A linear stage in a robot's base has to stand level with a guide rail beside it. Two supports, one near each end, hold it above the base plate.

- The stage's underside is 15.9 mm above the plate. This includes a shim of nominally 0.5 mm at each screw, chosen at assembly.
- The stage's base is 32 mm wide, with two M3 threads over each support, 26 mm apart across the stage.
- M3 x 25 screws come up from under the 4.76 mm plate.
- The stage carries part of a 3.8 kg moving deck and pushes with up to 25 N.
- Both supports must have the same height.
- Needed: 40 a year.

Height is the one dimension that matters: 15.9 mm less the 0.5 mm shim leaves 15.4 mm. Square aluminium bar of 15.875 mm is just above that, so a sawn length needs only facing to height and two drilled holes.

The length is 32 mm, the full width of the stage's base. The 15.875 mm width is left as the bar comes, and gives the stage a broad foot against its 25 N push.

Two 3.4 mm holes go right through, 26 mm apart. One screw then clamps plate, support, shim and stage together, and the support needs no threads. Of the screw's 25 mm, 4.76 + 15.4 + 0.5 = 20.7 mm is taken up, which leaves 4.3 mm in the stage's thread.

CAD program (build123d, mm):

```python
"""Riser."""

from build123d import *

CLEAR = {2: 2.4, 2.5: 2.9, 3: 3.4, 4: 4.5}  # ISO 273
FOOT_Y = 13
RISER_H, RISER_W, RISER_L = 15.4, 15.875, 32


def both(half):
    return -half, half


def block(xs, ys, zs, mode=Mode.ADD):
    with Locations((xs[0], ys[0], zs[0])):
        Box(xs[1] - xs[0], ys[1] - ys[0], zs[1] - zs[0], align=Align.MIN, mode=mode)


def bore(d, depth, places):
    with Locations(*places):
        Cylinder(d / 2, depth, align=(Align.CENTER, Align.CENTER, Align.MAX), mode=Mode.SUBTRACT)


with BuildPart() as riser:
    block(both(RISER_W / 2), both(RISER_L / 2), (0, RISER_H))
    bore(CLEAR[3], RISER_H, [(0, y, RISER_H) for y in both(FOOT_Y)])

result = riser.part
```
